Inside each finger of a robot hand a slim rod couples the last joint to the knuckle, and 600 are needed a year. It turns on two 2 mm steel pins, 51.8 mm apart, each held in a fork with a slot 3.6 mm wide. Along the way it passes between two screw pads that stand 4 mm apart. Gripping pushes it in compression with up to 40 N. The eyes may be no more than 5.5 mm across.

The danger is buckling. In a 3.6 mm slot the rod can be only about 3 mm thick, and an ABS one of 3.04 x 3.4 mm would buckle at about π² x 2,000 x 8.0 / 51.8² = 59 N, too close to 40. Aluminium 6061-T6 of the same size stands about 2,000 N.

It is flat, so it is laser cut from 3.04 mm sheet, which leaves 0.28 mm at each side of the slot. The shank is 3.4 mm wide, and the eyes are 5.2 mm across, with 1.6 mm of metal round the pin. Fillets of 2 mm join them.

A laser-cut hole is too rough for a pin to turn in, so both are reamed to 2.03 mm.

The part in OpenSCAD (millimetres):

```openscad
// Tip link.

$fn = 96;

FIRST_L = 53;
// the tip bends 80 degrees while the knuckle bends 86
LINK_A = [-6, -1.1];
LINK_B = [5, -3.5];
// aluminium plate, where a printed link would buckle
TIP_LINK_T = 3.04;
TIP_LINK_W = 3.4;
TIP_LINK_L = norm(LINK_B + [0, FIRST_L] - LINK_A);
PIN_RUN = 2.03;
LOBE_D = 5.2;
NECK_R = 2;

TIP_LINK_EYES = [[0, 0], [0, TIP_LINK_L]];

module tip_link_outline() {
    offset(r = -NECK_R) offset(delta = NECK_R) {
        translate([-TIP_LINK_W / 2, 0])
            square([TIP_LINK_W, TIP_LINK_L]);
        for (eye = TIP_LINK_EYES)
            translate(eye) circle(d = LOBE_D);
    }
}

rotate([90, 0, 90])
    linear_extrude(height = TIP_LINK_T, center = true)
        difference() {
            tip_link_outline();
            for (eye = TIP_LINK_EYES)
                translate(eye) circle(d = PIN_RUN);
        }
```
